In a robot's wrist, a small mitre gear must turn the wave generator of the last reducer. This is the shaft between them.

Take zero at the gear-side face of the first bearing. Two ball bearings, 12 × 24 × 6, occupy 0 to 6 and 18 to 24, with a loose sleeve between their inner rings. The mitre gear's hub, bore 11 and 12.5 long, should end at −2. Its exact place is set at assembly by a shim of nominally 0.5. The wave generator's hub, also bore 11 and 12.5 long, begins at 24. Both hubs have keyways for 4 × 4 × 8 keys, and each has a washer at its free end to hold it.

Torque is 1.1 N m at peak, at about 5200 rpm, reversing. The bearings must be clamped without loading their balls. Grease surrounds it. One per robot, 60 robots a year.

The torque is small: on the 8.5 mm left beside a keyseat, 1.1 N m gives about 9 MPa. Fit and length decide this part, not strength, so plain C45 will do, turned, with milled keyseats and a ground journal.

A collar 15 mm across stops the first bearing. It is 1.5 mm thick, so that with the 0.5 mm shim the gear's hub ends at −2, and a thicker or thinner shim moves the mesh either way.

The 12 mm journal ends at 23.7, just short of the second bearing's face. The wave generator's hub therefore presses on the inner ring, and the end screw clamps ring, sleeve, ring and collar in one stack. The balls carry none of it.

Both ends are 10.98 mm and stop half a millimetre inside their hubs, so each washer bears on the hub and not on the shaft. Each has a keyseat 2.5 mm deep and an M4 thread. The whole shaft is 50 mm long.

CAD program (CadQuery, mm):

```python
"""J6 shaft."""

import cadquery as cq

PITCH = {3: 0.5, 4: 0.7, 5: 0.8, 6: 1, 8: 1.25, 10: 1.5, 12: 1.75, 16: 2}
LEAD = 0.5  # lead-in of bores and spigots
SHAFT_BEARING_BORE = 12
KEY_WIDTH, KEY_LENGTH, KEY_SUNK = 4, 8, 2.5  # DIN 6885 A, square
WRIST_FRONT = 44
J6_SEAT = WRIST_FRONT + 6
MITRE_BACK = 24
HUB_LONG = 12.5
SHAFT_END = 11
COLLAR = 2

BEARING_AT = MITRE_BACK + COLLAR
J6_JOURNAL = J6_SEAT - BEARING_AT
SHIM, STUB = 0.5, HUB_LONG - 0.5
SCREW, SCREW_DEPTH = 4, 10

journal = J6_JOURNAL
collar = COLLAR - SHIM
bottom, top = -COLLAR - STUB, journal + STUB
end_r = (SHAFT_END - 0.02) / 2
collar_r = 15 / 2
bearing_r = SHAFT_BEARING_BORE / 2
shoulder = journal - 0.3
step = bearing_r - end_r

# A wrist shaft: a keyed end, the collar, the journal from z = 0, and a second keyed end
shaft = (
    cq.Workplane("XZ")
    .polyline([
        (0, bottom),
        (end_r - LEAD, bottom),
        (end_r, bottom + LEAD),
        (end_r, -collar),
        (collar_r - LEAD, -collar),
        (collar_r, -collar + LEAD),
        (collar_r, -LEAD),
        (collar_r - LEAD, 0),
        (bearing_r, 0),
        (bearing_r, shoulder - step),
        (end_r, shoulder),
        (end_r, top - LEAD),
        (end_r - LEAD, top),
        (0, top),
    ])
    .close()
    .revolve(360, (0, 0), (0, 1))
)

keys = (
    cq.Workplane("YZ", origin=(SHAFT_END / 2 - KEY_SUNK, 0, 0))
    .pushPoints([(0, -COLLAR - STUB / 2), (0, journal + STUB / 2)])
    .slot2D(KEY_LENGTH, KEY_WIDTH, 90)
    .extrude(KEY_WIDTH)
)
shaft = shaft.cut(keys)

# end screws: the thread, and the core drilled two pitches deeper
core, deep = SCREW - PITCH[SCREW], SCREW_DEPTH + 2 * PITCH[SCREW]
for z, inward in ((bottom, 1), (top, -1)):
    end = cq.Workplane("XY", origin=(0, 0, z))
    shaft = shaft.cut(end.circle(SCREW / 2).extrude(inward * SCREW_DEPTH))
    shaft = shaft.cut(end.circle(core / 2).extrude(inward * deep))

result = shaft
```
